The live centre line of a coaxial vacuum feedthrough needs one piece from the vacuum contact to the air contact, and that piece is part of the vacuum seal. z is from the flange's sealing face, air towards +z.

- Brazed into a Kovar cap: 1.55 bore, z = 28 to 31. It must hang from the cap's top face in the furnace, leaving room there for a turn of filler wire of 2.2 mm inside diameter.
- Passes an alumina tube of 1.7 bore, z = 14 to 28.
- Vacuum contact: 1.55 bore, bottoming on this piece at z = 4.4.
- Air contact: 2.2 outside, 1.45 bore, seated at z = 34.5; its slits begin at z = 37.5.
- 2 A, losing under 0.1 W.
- -200 to 450 °C, without loading the ceramic.
- 300 a year.

Kovar grows much like the cap and ceramic round it, so the braze is not torn in a bake. Since the piece is held only at the cap, its long end is free to move.

It is cut from wire and plunge ground to three plain diameters. The main length is 1.5 mm, leaving 0.1 mm a side in the ceramic. A 2.2 mm collar, 3.5 mm long, rests on the cap and sets the height without a jig; the filler ring fits round it. The collar's other face is the stop for the air contact, which slides over a 1.4 mm tenon. The tenon is 2 mm long and ends 1 mm short of the contact's slits, so it cannot stiffen the fingers.

Kovar conducts poorly, but the piece is short: about 8.5 mΩ end to end, and 2² × 0.0085 = 0.034 W.

The part in FreeCAD (millimetres):

```python
"""Conductor. Its collar lies on the cap's top face, and is the air contact's stop."""

import FreeCAD as App
import Part
from FreeCAD import Vector

HUB_TO = 31
PIN_D, PIN_FROM, TENON_D, TENON_Z, PIN_TO = 1.5, 4.4, 1.4, 34.5, 36.5
SOCKET_D = 2.2


def half_section(z, *steps):
    """Half of a stepped round that starts at z; a step is (diameter, the z where it ends)."""
    points = [Vector(0, 0, z)]
    for d, end in steps:
        points += [Vector(d / 2, 0, points[-1].z), Vector(d / 2, 0, end)]
    points += [Vector(0, 0, points[-1].z), points[0]]
    return Part.Face(Part.makePolygon(points))


profile = half_section(PIN_FROM, (PIN_D, HUB_TO), (SOCKET_D, TENON_Z), (TENON_D, PIN_TO))
result = profile.revolve(Vector(0, 0, 0), Vector(0, 0, 1), 360)
Part.show(result)
```
